- Body of a 60 mm air gripper that lifts thin sheets, up to 0.9 kg, by blowing 5 bar air outward under a steel disc. The air must run on smoothly to the rim.
- Datum: the rim plane, facing the sheet.
- Disc: 25 mm diameter, seated 3 mm behind the rim on a 19 mm shoulder. Pilot 5.97 mm, 1.2 mm long; M5 × 0.5 stem ending 6.4 mm past the seat. Its 0.07 mm slit needs even air from outside the shoulder.
- Inlets: G1/8 at the back's centre and in the side. Fitting flange and plug head 13 mm, plug head 2 mm high, studs 5 mm.
- M5 plugs for any drillings: heads 8 × 2.5 mm, studs 4 mm.
- Three soft spacers on a 54 mm circle: 3.3 mm stems, 4.5 mm long, with 3.9 mm barbs.
- Plate behind: four M4 on 45 mm.
- At most 20 mm high and 125 g; closed side ports may project 1.5 mm.
- Clean, dry indoor use; 800 a year.

The mass limit points to aluminium: about 110 g in 6061-T6, against some 320 g in steel. The body is turned from bar, with ports and threads cut on the mill. The working face is turned last, after tumbling, so that seat and rim stay true. Anodising finishes it.

The disc's seat fixes the recess at 3 mm deep. It opens to 48 mm with a 50° wall, and a 6 mm blend leads the air from floor to wall.

A ring groove, 19 to 23 mm in diameter, spreads the air behind the slit. Four 1.9 mm holes feed it: 11.3 mm² against a throat of π × 23 × 0.07 = 5.1 mm², so the slit meters the flow. Side drillings join these holes to a chamber under the axial inlet.

Counterbores 2 and 2.5 mm deep sink the plug heads, which then pass the radius by 0.6 mm at most. At 17.5 mm high, 1.25 mm of metal is left behind the radial inlet's counterbore.

The part in CadQuery (millimetres):

```python
"""Body 60."""

import math

import cadquery as cq


class Thread:
    def __init__(self, d, pitch, drill, mouth):
        self.d = d
        self.pitch = pitch
        self.drill = drill
        self.mouth = mouth  # diameter of the 90 deg lead-in


M4 = Thread(4, 0.7, 3.3, 4.4)
M5 = Thread(5, 0.8, 4.2, 5.2)
M5_FINE = Thread(5, 0.5, 4.5, 5.4)
G18 = Thread(9.728, 0.907, 8.8, 10)  # ISO 228-1
TAP_LEAD, TAP_ROOM = 2, 1.5  # in pitches: a form E tap's lead beyond the full thread, and the core hole beyond its tip
EDGE = 0.4  # chamfer on the body's outer edges
LEAD_IN = 0.3  # chamfer on counterbores, pilots and spacer holes
DRILL_POINT = 118  # degrees

# The deflector's seat in the body
floor = 3  # depth of the recess
pilot_d = 6  # bore that centres the deflector, H7 after anodising
pilot_depth = 1.4
groove_d = 21  # middle of the ring groove under the deflector
groove_w = 2
groove_depth = 1.5
feed_d = 1.9  # holes from the side bores to the groove
stem = M5_FINE


class Port:
    """A port in the side wall."""

    def __init__(self, thread, z, seat_d=9, seat_depth=2.5):
        self.thread = thread
        self.z = z
        self.seat_d = seat_d  # counterbore
        self.seat_depth = seat_depth


PUCK_PORT = Port(M5, z=10)
RADIAL_G18 = Port(G18, z=9.5, seat_d=13.5, seat_depth=2)  # radial inlet

PUCK_D = 60
PUCK_H = 17.5
recess_d = 48
wall_angle = 50  # of the recess, from the face
floor_r = 6  # blend of floor and wall
lip_r = 0.5  # blend of wall and rim
side_ports = {0: PUCK_PORT, 90: PUCK_PORT, 180: RADIAL_G18, 270: PUCK_PORT}  # by angle
feeds = (0, 90, 180, 270)  # angles of the feed holes
feed_end = 9.5  # their depth from the working face
mount = M4
mounts = 4
mount_circle = 45
mount_turn = 45  # first mounting hole from the first side port
spacer_circle = 54  # of the rim spacers
spacer_turn = 45  # first rim spacer from the first side port

FULL_THREAD = {M5: 5, G18: 6.5}  # in a port; the usual studs are 4 and 5 long
G18_RELIEF_D, G18_RELIEF_W = 10.1, 2  # the axial G1/8 thread is screw-cut into this relief, which is the air chamber too
CHAMBER_DEPTH = FULL_THREAD[G18] + G18_RELIEF_W
SIDE_BORE_D = M5.drill
SIDE_BORE_END = 4.2  # from the axis, where a side bore has opened into that chamber
MOUNT_DEPTH = 2  # full thread in diameters
RIM_SPACERS = 3
SPACER_HOLE_D, SPACER_HOLE_DEPTH = 3.5, 5


def point_length(d):
    """Length of a twist drill's point."""
    return d / 2 / math.tan(math.radians(DRILL_POINT / 2))


def turned(outline):
    """The solid of revolution of an outline of (radius, z)."""
    return cq.Workplane("XZ").polyline(outline).close().revolve(360, (0, 0, 0), (0, 1, 0)).val()


def drilled_hole(d, depth, lead_in=0):
    """A blind hole from z = 0 downward, which ends in the drill's point."""
    mouth = [(d / 2 + lead_in, 0), (d / 2, -lead_in)] if lead_in else [(d / 2, 0)]
    return turned([(0, 0), *mouth, (d / 2, -depth), (0, -depth - point_length(d))])


def tap_depth(thread, length):
    """How far a tap's tip goes in for this length of full thread."""
    return length + TAP_LEAD * thread.pitch


def core_depth(thread, length):
    """The least depth of the core hole under it."""
    return round(tap_depth(thread, length) + TAP_ROOM * thread.pitch + 0.05, 1)


def tapped_hole(thread, length, depth, flat=False):
    """A tapped hole from z = 0 downward: lead-in, full thread, run-out, core hole and its point."""
    r, core = thread.d / 2, thread.drill / 2
    tip = depth if flat else depth + point_length(thread.drill)
    return turned([
        (0, 0), (thread.mouth / 2, 0), (r, r - thread.mouth / 2), (r, -length),
        (core, -tap_depth(thread, length)), (core, -depth), (0, -tip),
    ])


def counterbore(d, depth, lead_in):
    """A flat-bottomed bore from z = 0 downward."""
    return turned([(0, 0), (d / 2 + lead_in, 0), (d / 2, -lead_in), (d / 2, -depth), (0, -depth)])


def ring_of(count, first=0):
    """Evenly spaced angles."""
    return [first + 360 * k / count for k in range(count)]


def turn(angle):
    """A turn about the body's axis."""
    return cq.Location((0, 0, 0), (0, 0, 1), angle)


def from_face(angle=0, radius=0, z=0):
    """A place on the working side of a body, with its z pointing out of the face."""
    return turn(angle) * cq.Location((radius, 0, z), (1, 0, 0), 180)


def side_seat(angle, port):
    """The sealing face of a side port, with its z pointing outward."""
    return turn(angle) * cq.Location((PUCK_D / 2 - port.seat_depth, 0, port.z), (0, 1, 0), 90)


# Radius at which the recess's wall would meet its floor
floor_corner = recess_d / 2 - floor / math.tan(math.radians(wall_angle))

# Puck with its dished recess
body = (
    cq.Workplane("XZ")
    .polyline([
        (0, floor), (floor_corner, floor), (recess_d / 2, 0),
        (PUCK_D / 2 - EDGE, 0), (PUCK_D / 2, EDGE),
        (PUCK_D / 2, PUCK_H - EDGE), (PUCK_D / 2 - EDGE, PUCK_H), (0, PUCK_H),
    ])
    .close()
    .revolve(360, (0, 0, 0), (0, 1, 0))
)
body = body.edges("%CIRCLE").filter(lambda e: abs(e.radius() - floor_corner) < 1e-3).fillet(floor_r)
body = body.edges("%CIRCLE").filter(lambda e: abs(e.radius() - recess_d / 2) < 1e-3).fillet(lip_r)

# Axial port
body = body.cut(counterbore(G18.d, CHAMBER_DEPTH, (G18.mouth - G18.d) / 2).moved(cq.Location((0, 0, PUCK_H))))
body = body.cut(
    cq.Workplane("XY", origin=(0, 0, PUCK_H - CHAMBER_DEPTH)).circle(G18_RELIEF_D / 2).extrude(G18_RELIEF_W)
)

# Side ports, each in a counterbore, and their bores to the middle
for angle, port in side_ports.items():
    seat = side_seat(angle, port)
    length = FULL_THREAD[port.thread]
    side_depth = PUCK_D / 2 - port.seat_depth - SIDE_BORE_END  # from the seat
    body = body.cut(cq.Workplane("XY").circle(port.seat_d / 2).extrude(port.seat_depth + 1).val().moved(seat))
    if port.thread is G18:
        body = body.cut(tapped_hole(G18, length, core_depth(G18, length), flat=True).moved(seat))
        body = body.cut(drilled_hole(SIDE_BORE_D, side_depth).moved(seat))
    else:
        body = body.cut(tapped_hole(M5, length, side_depth).moved(seat))

# Pilot bore, and the thread for the deflector's stem, tapped through
thread_from = floor + pilot_depth
body = body.cut(counterbore(pilot_d, pilot_depth, LEAD_IN).moved(from_face(z=floor)))
body = body.cut(
    counterbore(stem.d, side_ports[0].z - thread_from, (stem.mouth - stem.d) / 2).moved(from_face(z=thread_from))
)

# Ring groove and its feed holes
body = body.cut(
    cq.Workplane("XY", origin=(0, 0, floor))
    .circle((groove_d + groove_w) / 2)
    .circle((groove_d - groove_w) / 2)
    .extrude(groove_depth)
)
feed = drilled_hole(feed_d, feed_end - floor - groove_depth)
for angle in feeds:
    body = body.cut(feed.moved(from_face(angle, groove_d / 2, floor + groove_depth)))

# Mounting holes in the back
mount_length = MOUNT_DEPTH * mount.d
mount_hole = tapped_hole(mount, mount_length, core_depth(mount, mount_length))
for angle in ring_of(mounts, mount_turn):
    body = body.cut(mount_hole.moved(turn(angle) * cq.Location((mount_circle / 2, 0, PUCK_H))))

# Holes for the rim spacers' stems
spacer_hole = drilled_hole(SPACER_HOLE_D, SPACER_HOLE_DEPTH, LEAD_IN)
for angle in ring_of(RIM_SPACERS, spacer_turn):
    body = body.cut(spacer_hole.moved(from_face(angle, spacer_circle / 2)))

result = body
```
